A stern thruster on an underwater vehicle hangs in a split clamp, and this is the lower half. It holds an aluminium motor tube of 140 mm diameter against an upper half that is 50 mm long and has four blind M8 threads, 14 mm deep. From the tube's axis they lie 89 mm out to each side, 13 mm ahead of and behind the middle. The faces of the upper half end 1 mm short of the axis. The thruster pushes 1.08 kN either way along the tube and twists with 45 N m at most. It must come off with hand tools, in a vehicle that works in seawater. Twelve a year.

Friction alone has to hold the tube. Thrust and twist together ask for √(1,080² + 643²) = 1.26 kN at its surface. Four M8 screws at only 5 kN each press the halves with 20 kN; at a friction of 0.1 on both halves, that holds 4 kN.

The cap is milled from 6061-T6 plate, 50 mm long like its mate, as a half ring with a 10 mm wall and two ears. It stops 1 mm short of the axis, so a 2 mm gap stays between the halves and the screws always pull on the tube.

The ears are 17 mm thick and have 9 mm clearance holes. An M8 × 30 screw then reaches 11 mm into the upper half without bottoming. A 5 mm radius joins ear and ring, where the screws bend the cap most. It runs out on the ear 81.8 mm from the tube's axis, while the 13 mm screw heads reach in to 82.5 mm, so they have a flat seat. A 7.5 mm radius would run out at 83.7 mm, and the heads would ride 0.1 mm up on it and sit askew.

The part in build123d (millimetres):

```python
"""Collar cap, drawn upside down: y points down from the tube's axis, and z runs along it from the middle of the cap."""

from dataclasses import dataclass
from functools import cache
from math import hypot, radians, tan
from build123d import *

PORT, STARBOARD = -1, 1
SIDES = (PORT, STARBOARD)
X, Y, Z = Vector(1, 0, 0), Vector(0, 1, 0), Vector(0, 0, 1)
PITCH = {3: 0.5, 4: 0.7, 5: 0.8, 6: 1, 8: 1.25, 10: 1.5, 12: 1.75, 16: 2, 20: 2.5}  # ISO 261, coarse
CLEAR = {3: 3.4, 4: 4.5, 5: 5.5, 6: 6.6, 8: 9, 10: 11, 12: 13.5, 16: 17.5}  # ISO 273, medium
PORT_D, LINK_PORT_D, BIG_PORT_D, HIGH_PORT_D, GLAND_PORT_D = 12.7, 15.875, 19.05, 24, 32
PORT_PITCH = {PORT_D: 1.27, LINK_PORT_D: 1.411, BIG_PORT_D: 1.588, HIGH_PORT_D: 1.5, GLAND_PORT_D: 1.5}
SADDLE_GAP = 1


@dataclass(frozen=True)
class Size:
    name: str
    d: float  # motor tube
    length: float
    gap_d: float  # the stator's bore
    duct_d: float  # at its fullest
    duct_bore: float
    duct_l: float
    duct_lead: float  # from the inlet to the spider
    pitch: float  # of the propeller
    torque: float  # N m
    rpm: float
    grams: tuple  # stator, rotor

    @property
    def seat(self):
        return self.d - 2 * MOTOR_WALL

    @property
    def tip(self):
        return self.length + NOSE_L


MOTOR_WALL = 10
LEAD_IN, LEAD_IN_ANGLE = 4, 15  # ISO 3601-2, at each bore that an O-ring enters
NOSE_L = 70
STERN = Size("Stern", 140, 190, 82, 296, 252, 185, 30, 250, 30, 1600, (5200, 4200))  # about 110 kgf for 28 N m
COLLAR_L = 50
COLLAR_T = 10
COLLAR_EAR = 30
COLLAR_EAR_H = 22
COLLAR_BOLT_OUT = 19


def at(origin, z_dir=Z, x_dir=None):
    """A place, by its origin and the way that its z axis points."""
    z_dir = Vector(z_dir).normalized()
    if x_dir is None:
        x_dir = X if abs(z_dir.X) < 0.9 else Y
    return Location(Plane(origin=origin, x_dir=x_dir, z_dir=z_dir))


def chamfered(rows):
    """Corners (r, z), or (r, z, chamfer), as plain points."""
    points = []
    for before, row, after in zip([rows[-1], *rows], rows, [*rows[1:], rows[0]]):
        corner = Vector(row[:2])
        points += [corner + (Vector(p[:2]) - corner).normalized() * row[2] for p in (before, after)] if len(row) > 2 else [corner]
    return [(p.X, p.Y) for p in points]


def half_section(*rows):
    """The sketch that a turned piece is revolved from."""
    with BuildSketch(Plane.XZ) as sketch:
        with BuildLine():
            Polyline(*chamfered(rows), close=True)
        make_face()
    return sketch.sketch


def mouth(r, z, inward):
    """The two corners of the cone that leads an O-ring into a bore, from the face at z."""
    return [(r + LEAD_IN * tan(radians(LEAD_IN_ANGLE)), z), (r, z + inward * LEAD_IN)]


@dataclass(frozen=True)
class Drilled:
    """A hole that starts at a point of a face. Tapped holes are drawn at the thread's diameter."""
    start: tuple
    along: tuple
    d: float
    depth: float
    tapped: bool = False
    blind: bool = False
    sink: float = 0
    reamed: bool = False

    @property
    def pitch(self):
        return {**PITCH, **PORT_PITCH}.get(self.d, 0)

    @property
    def core(self):
        return round(self.d - self.pitch, 1) if self.tapped else self.d

    @property
    def core_depth(self):
        return self.depth + 3 * self.pitch * self.blind * self.tapped

    def section(self):
        r, core = self.d / 2, self.core / 2
        mouth = [(self.sink / 2 + 2, -2), (r, self.sink / 2 - r)] if self.sink else [(r, -2)]
        point = [(core, self.depth), (core, self.core_depth)] * self.tapped + [(0, self.core_depth + core * tan(radians(31)))]
        end = [(r, self.depth), *point] if self.blind else [(r, self.depth + 1), (0, self.depth + 1)]
        return half_section((0, -2), *mouth, *end)


@cache
def drill(hole):
    with BuildPart() as tool:
        revolve(hole.section(), Axis.Z)
    return tool.part.moved(at(hole.start, hole.along))


def drills(holes):
    return [drill(hole) for hole in holes]


def outline(corners, radius=0):
    """A sketch through corners (x, y), or (x, y, radius) where one has a radius of its own."""
    with BuildSketch() as sketch:
        with BuildLine():
            Polyline(*[c[:2] for c in corners], close=True)
        make_face()
        for x, y, r in [(*c, radius)[:3] for c in corners]:
            if r:
                fillet(sketch.vertices().sort_by_distance((x, y, 0))[0], r)
    return sketch.sketch


CAP_EAR_H = COLLAR_EAR_H - 4


def collar_bolts(size):
    return [(s * (size.d / 2 + COLLAR_BOLT_OUT), z) for s in SIDES for z in (-13, 13)]


def pinch_holes(size):
    return [Drilled((x, CAP_EAR_H, z), (0, -1, 0), CLEAR[8], CAP_EAR_H - SADDLE_GAP) for x, z in collar_bolts(size)]


size = STERN
ear_h = CAP_EAR_H
holes = pinch_holes(STERN)
arm = ()

r = size.d / 2
with BuildPart() as part:
    with BuildSketch() as sketch:
        Circle(r + COLLAR_T)
        Rectangle(2 * (r + COLLAR_EAR), 2 * ear_h)
        if arm:
            add(outline(arm))
        on_ring = [v for v in sketch.vertices() if v.Y > 1 and abs(hypot(v.X, v.Y) - r - COLLAR_T) < 0.01]
        fillet(on_ring, 8.5 if arm else 5)  # 5 runs out short of the screws' heads
        Circle(r, mode=Mode.SUBTRACT)
        split(bisect_by=Plane.XZ.offset(-SADDLE_GAP), keep=Keep.BOTTOM)
    extrude(amount=COLLAR_L / 2, both=True)
    add(drills(holes), mode=Mode.SUBTRACT)

result = part.part
```
